Two horizontal rails of a scaffold's folding side gate need a diagonal between them, to keep the gate from racking. The rails are 25 mm wide and their facing sides are 431 mm apart; measured from the gate's hinge axis, the diagonal's centre meets the lower rail at 515 mm and the upper one at 314 mm. The worst case is 750 N pushed along one rail and returned through the other, in either direction, in dry rooms, and 100 pieces are needed a year.

The two landing points are 201 mm apart along the rails and 431 mm in height, so the piece leans 25 degrees and is 475.6 mm long on its centre line. The push of 750 N becomes 750 / sin 25° = 1.8 kN along it.

A straight 20 × 2 mm tube in 6061-T6 carries that at 16 MPa. Buckling matters more in so slender a piece: with pinned ends it would buckle at about 14 kN, eight times the load.

On a 25 mm rail the 20 mm tube leaves 2.5 mm each side for the weld. Both ends are sawn at the same 25 degrees, so they lie flat on the rails and the saw is set only once.

The model, in OpenSCAD:

```openscad
// Rear stay. Drawn lying along x, with the origin where its centre line meets the lower rail, 515 mm from the gate's hinge axis.

$fn = 96;

TUBE_WALL = 2;
RAIL_H = 40;
REAR_RAIL_Z = [835, 1306];
STAY = 20;                               // the tube's outside diameter
REAR_STAY_LEAN = 25;

function stay_length(rails, lean) = (rails[1] - rails[0] - RAIL_H) / cos(lean);

// Cuts both ends to lie on the rails.
module trim_stay(length, lean) {
    slant = STAY * tan(lean);
    intersection() {
        children();
        linear_extrude(height = 2 * STAY, center = true)
            polygon([
                [slant, -STAY],
                [length + slant, -STAY],
                [length - slant, STAY],
                [-slant, STAY]
            ]);
    }
}

length = stay_length(REAR_RAIL_Z, REAR_STAY_LEAN);

trim_stay(length, REAR_STAY_LEAN)
    translate([-STAY, 0, 0])
        rotate([90, 0, 90])
            linear_extrude(height = length + 2 * STAY)
                difference() {
                    circle(r = STAY / 2);
                    circle(r = STAY / 2 - TUBE_WALL);
                }
```
